- Spacer that joins the two side plates of a telescopic fork's top stage and sets the distance between them.
- Datum: the stage's middle, and heights over the fork's bed.
- Side plates: 600 long, 20 thick, inner faces 80 apart. Each has 11 mm holes at ±55 and ±250 along it, at height 266.
- Below: a sliding stage, 75 wide, its top at 253. It must never be touched.
- Above: pipes rest in notches whose lowest points are at 278.
- Load: each plate bears 12.6 kN on a roller 23 mm inside its mid-plane, and so twists outward at the top with 0.29 kN m.
- 40 a year.

The distance between the plates decides how the rollers meet their tracks, so I let the bar's width set it. Bright-drawn S355, 80 × 20, comes straight and to size and needs no milling on its edges.

Heights leave 25 mm between the sliding stage and the pipes. A 20 mm bar fits there, with 3 below and 2 above.

The outward twist of a plate pivots on the bar's lower edge, 10 mm below the screws. 0.29 kN m therefore pulls 29 kN, about 15 on each of the two screws nearest the middle. Each M10 thread is 30 deep. The threads from opposite edges still leave 20 mm of solid steel between them.

The bar is sawn to 600, the full length of the plates, then tapped four times in each edge.

The model, in CadQuery:

```python
"""Top web."""

import cadquery as cq

FORK_TOP_L = 600
CHEEK_GAP = 80
FORK_WEB_T = 20
WEB_SCREWS = (-250, -55, 55, 250)


def make_top_web():
    """Bright bar, drawn along Z from one end: the stage's middle is at Z = 300, and Y points up from height 266."""
    bar = cq.Workplane("XY").rect(CHEEK_GAP, FORK_WEB_T).extrude(FORK_TOP_L)
    holes = (
        cq.Workplane("YZ", origin=(-CHEEK_GAP / 2, 0, FORK_TOP_L / 2))
        .pushPoints([(0, y) for y in WEB_SCREWS])
        .circle(10 / 2)
        .extrude(30)
    )
    return bar.cut(holes).cut(holes.rotate((0, 0, 0), (0, 0, 1), 180))


result = make_top_web()
```
